- End plate of an evaporator: holds its tubes, fixes it to the pan and keeps air from slipping round the fins.
- Datum: inner front face of the pan (x = 0), end face of the fins (y = 0, outward positive), top of the drip tray's rims (z = 0).
- Tubes, expanded to 7.3: x = 13.35 and 38.75 at z = 10.5 + 21k; x = 26.05 at z = 21k; k = 0 to 7.
- Fins: x = 7 to 45, up to z = 166.
- Tray: rims at x = 1 to 5 and 60.5 to 64.5; the gutter's floor between them at z = -18.8. A well in that floor passes under the plate from x = 21 to 49, with its own floor at z = -34.5. Water must run through it, air should not.
- A plate stands at x = 65.
- The pan's floor is at z = -38. A 4.2 tapping screw comes through its front at y = 11, z = -28.
- A cover screw passes at y = 17, z = 42.
- Load 10 N; always wet. 300 a year.

I cut this sheet from 1 mm galvanised steel and fold it once. The laser places all 24 tube holes in one pass, which matters because the tubes are laced through both ends of the coil. The holes are 7.3 mm, so the tubes slide in loose and grip when they are expanded.

The sheet stands on the tray's rims and reaches back to x = 64.5, which leaves half a millimetre to the plate behind, so little air gets through there. A tongue hangs into the gutter with 1 mm of play at each side and stops 3 mm above its floor, so water runs under it. Over the well, though, a straight edge would leave 28 x 18.7 mm open, and air would slip round the fins that way. So the tongue reaches down into the well there, from x = 22 to 48 and to z = -31.5; that leaves 1 mm at each side and 3 mm for the water.

At the front a 19 mm flange turns outward, in line with the pan's inner face. It carries on below the tray's rims as a leg against the pan, with a 3.2 mm pilot hole for the tapping screw, and ends 2 mm above the pan's floor. An 8 mm hole, open at the flange's edge, lets the cover's screw pass.

The model, in FreeCAD:

```python
"""Near evaporator sheet, drawn where it stands in the unit.

The brief's datum is at (26, -195, 218) here, and its outward y is -y.
"""

import math
import FreeCAD as App
import Part
from FreeCAD import Vector

THIN = 1.0  # cooler
THIN_BEND = 2 * THIN
RELIEF, FOLD_GAP = 2, 3  # a flange stops this short of an edge, and of another fold
PILOT = 3.2
COOLER_FRONT = 24
PAN_FRONT = COOLER_FRONT + THIN
PAN_Z = 179
FLOOR_Z = PAN_Z + THIN
TRAY_X, TRAY_Y, TRAY_TOP, TRAY_RIM = (PAN_FRONT + 2 * THIN, 90.5), (-218, 134), 218, 4
GUTTER_DEPTHS = (19, 15)
WELL_X, WELL_Z = (47, 75), 183.5
PAN_SCREW_Z = 190
COLLAR_BORE = 7.3
TUBE_PITCH, ROW_PITCH = 21, 12.7
COIL_Y = -195
EVAPORATOR_X, EVAPORATOR_Z, EVAPORATOR_TUBE_Z = 33, (210, 384), 218
EVAPORATOR_TUBES = 8
EVAPORATOR_ROWS = [(EVAPORATOR_X + depth * ROW_PITCH, EVAPORATOR_TUBE_Z + rise * TUBE_PITCH)
                   for depth, rise in ((0.5, 0.5), (1.5, 0), (2.5, 0.5))]  # fed at the last, against the air
EVAPORATOR_FLANGE, EVAPORATOR_SCREW = 19, 11
FRONT_SCREW_Y, FRONT_SCREW_Z = 212, (260, 420)
X, Y, Z = Vector(1, 0, 0), Vector(0, 1, 0), Vector(0, 0, 1)


def within(limits, margin):
    return (limits[0] + margin, limits[1] - margin)


def coil_tubes(rows, count):
    return [(x, z + k * TUBE_PITCH) for x, z in rows for k in range(count)]


def gutter_floor(y):
    (near, far), (deep, shallow) = GUTTER_Y, GUTTER_DEPTHS
    return TRAY_TOP - deep + (deep - shallow) * (y - near) / (far - near)


GUTTER_X, GUTTER_Y = within(TRAY_X, TRAY_RIM), within(TRAY_Y, TRAY_RIM)


def block(xs, ys, zs):
    return Part.makeBox(xs[1] - xs[0], ys[1] - ys[0], zs[1] - zs[0], Vector(xs[0], ys[0], zs[0]))


y = COIL_Y
face, top = PAN_FRONT + THIN, EVAPORATOR_Z[1]
tip = y - EVAPORATOR_FLANGE
bend = Vector(face + THIN_BEND, y - THIN_BEND, TRAY_TOP)  # centre of the fold


def on_bend(radius, angle):
    a = math.radians(angle)
    return bend + Vector(radius * math.cos(a), radius * math.sin(a), 0)


def bend_arc(radius, start, end):
    return Part.Arc(on_bend(radius, start), on_bend(radius, (start + end) / 2), on_bend(radius, end)).toShape()


# The folded sheet above the tray, seen from the top
inner = THIN_BEND - THIN
outline = Part.Wire([
    bend_arc(THIN_BEND, 90, 180),
    *Part.makePolygon([on_bend(THIN_BEND, 180), Vector(face, tip, TRAY_TOP),
                       Vector(face + THIN, tip, TRAY_TOP), on_bend(inner, 180)]).Edges,
    bend_arc(inner, 180, 90),
    *Part.makePolygon([on_bend(inner, 90), Vector(TRAY_X[1], y - THIN, TRAY_TOP),
                       Vector(TRAY_X[1], y, TRAY_TOP), on_bend(THIN_BEND, 90)]).Edges,
])
sheet = Part.Face(outline).extrude(Z * (top - TRAY_TOP))

# Below the tray's top: the tongue in the gutter, its reach into the well, and the foot of the flange
tongue = block(within(GUTTER_X, 1), (y - THIN, y), (gutter_floor(y) + FOLD_GAP, TRAY_TOP))
reach = block(within(WELL_X, 1), (y - THIN, y), (WELL_Z + FOLD_GAP, gutter_floor(y) + FOLD_GAP))
foot = block((face, face + THIN), (tip, y - FOLD_GAP), (FLOOR_Z + RELIEF, TRAY_TOP))
sheet = sheet.multiFuse([tongue, reach, foot]).removeSplitter()

holes = [Part.makeCylinder(COLLAR_BORE / 2, 3 * THIN, Vector(x, y - 2 * THIN, z), Y)
         for x, z in coil_tubes(EVAPORATOR_ROWS, EVAPORATOR_TUBES)]
holes.append(Part.makeCylinder(PILOT / 2, 3 * THIN, Vector(face - THIN, y - EVAPORATOR_SCREW, PAN_SCREW_Z), X))
holes.append(Part.makeCylinder(8 / 2, 3 * THIN, Vector(face - THIN, -FRONT_SCREW_Y, FRONT_SCREW_Z[0]), X))  # passes a screw of the front cover

result = sheet.cut(holes)
Part.show(result)
```
